To find its charging dock, a robot looks backwards with two infrared receivers, which this bracket holds under the frame. Each receiver has an M12 thread, weighs 6 g, reaches 14 mm behind its mounting face and is held by a nut 15 mm across flats. They sit 88 mm above the floor, 15 mm either side of the robot's middle. The frame plate's underside is 105 mm above the floor and its rear edge is 200 mm behind the wheel axle. It offers M4 threads 174 mm behind the axle, 28 mm either side of the middle, for screws from below. At least 15 mm must stay free above the floor. It is an indoor machine, built 300 times a year.

Two light receivers need only a stiff upright face, so the bracket is an L of 2 mm DC01, laser-cut with one bend. The face is 75 mm wide and 33 mm high, and stands 14 mm inside the plate's rear edge, where a bump meets the frame first. Its lower edge is 72 mm above the floor.

The 19 mm foot lies against the frame plate. Its two 4.5 mm holes are 28 mm from the middle, outside the receivers, so a driver reaches the screws from below.

The face has a 44 × 20 mm window. Each receiver sits in a ring left standing in it, with a 12.5 mm hole and 19 mm outside. The nut measures 17.3 mm over its corners, so the ring supports it all round. The rings run into the window's sides and upper edge, and a cross of 2 mm bars joins them.

The bend sets the window's height. The window's upper edge is 94 mm above the floor and the bend starts at 101 mm, which leaves 7 mm; an opening this long needs about 5 mm, or its edge bulges as the sheet is bent. A window 25 mm high would clear the rings, but leave only 2 mm.

The part in build123d (millimetres):

```python
"""Dock bracket. Two rings and a cross of thin bars stand in its window; its origin lies on the floor, under its face."""

from build123d import *

SHEET = 2
CLEAR = {3: 3.4, 4: 4.5, 5: 5.5, 6: 6.6}  # clearance holes
BASE_Z = 109
BASE_T = 4
UNDER_Z = BASE_Z - BASE_T
PANEL_PLAY = 0.5
EYE_D = 12
DOCK_X, DOCK_W, DOCK_H, DOCK_FOOT, DOCK_SCREW = 186, 75, 33, 19, (12, 28)
DOCK_WINDOW, DOCK_EYE_Y, DOCK_EYE_Z, DOCK_RING, DOCK_BAR = (44, 20), 15, 88, 19, 2  # the window ends 7 below the bend, which would else pull its edge out of shape
SIDES = (-1, 1)
CUT = Mode.SUBTRACT


def strip(plane, points, t):
    """The section of sheet t thick with square bends; the metal lies to the left of the line through the points."""
    line = [Vector(p) for p in points]
    ways = [(b - a).normalized() for a, b in zip(line, line[1:])]
    lefts = [Vector(-w.Y, w.X) for w in ways]
    other = [p + shift * t for p, shift in zip(line, [lefts[0], *(a + b for a, b in zip(lefts, lefts[1:])), lefts[-1]])]
    with BuildSketch(plane) as section:
        Polygon(*line, *other[::-1], align=None)
        for k in range(1, len(line) - 1):
            outer, inner = (line[k], other[k]) if ways[k - 1].cross(ways[k]).Z > 0 else (other[k], line[k])
            fillet(section.vertices().sort_by_distance(outer)[0], 2 * t)
            fillet(section.vertices().sort_by_distance(inner)[0], t)
    return section.sketch


def circles(plane, *groups):
    """A sketch of holes; each group is a diameter and its places."""
    with BuildSketch(plane) as holes:
        for d, places in groups:
            with Locations(*places):
                Circle(d / 2)
    return holes.sketch


DOCK_SCREWS = [(DOCK_X - DOCK_SCREW[0], s * DOCK_SCREW[1]) for s in SIDES]
DOCK_EYES = [(s * DOCK_EYE_Y, DOCK_EYE_Z) for s in SIDES]

low = UNDER_Z - DOCK_H
with BuildPart() as bracket:
    extrude(strip(Plane.XZ, [(0, low), (0, UNDER_Z), (-DOCK_FOOT, UNDER_Z)], SHEET), amount=DOCK_W / 2, both=True)
    with BuildSketch(Plane.YZ):
        with Locations((0, low + DOCK_BAR)):
            Rectangle(*DOCK_WINDOW, align=(Align.CENTER, Align.MIN))
        with Locations((0, DOCK_EYE_Z)):
            Rectangle(DOCK_BAR, DOCK_H, mode=CUT)
            Rectangle(DOCK_W, DOCK_BAR, mode=CUT)
        with Locations(*DOCK_EYES):
            Circle(DOCK_RING / 2, mode=CUT)
            Circle((EYE_D + PANEL_PLAY) / 2)
    extrude(amount=-SHEET, mode=CUT)
    extrude(circles(Plane.XY.offset(UNDER_Z), (CLEAR[4], [(x - DOCK_X, y) for x, y in DOCK_SCREWS])), amount=-SHEET, mode=CUT)

result = bracket.part
```
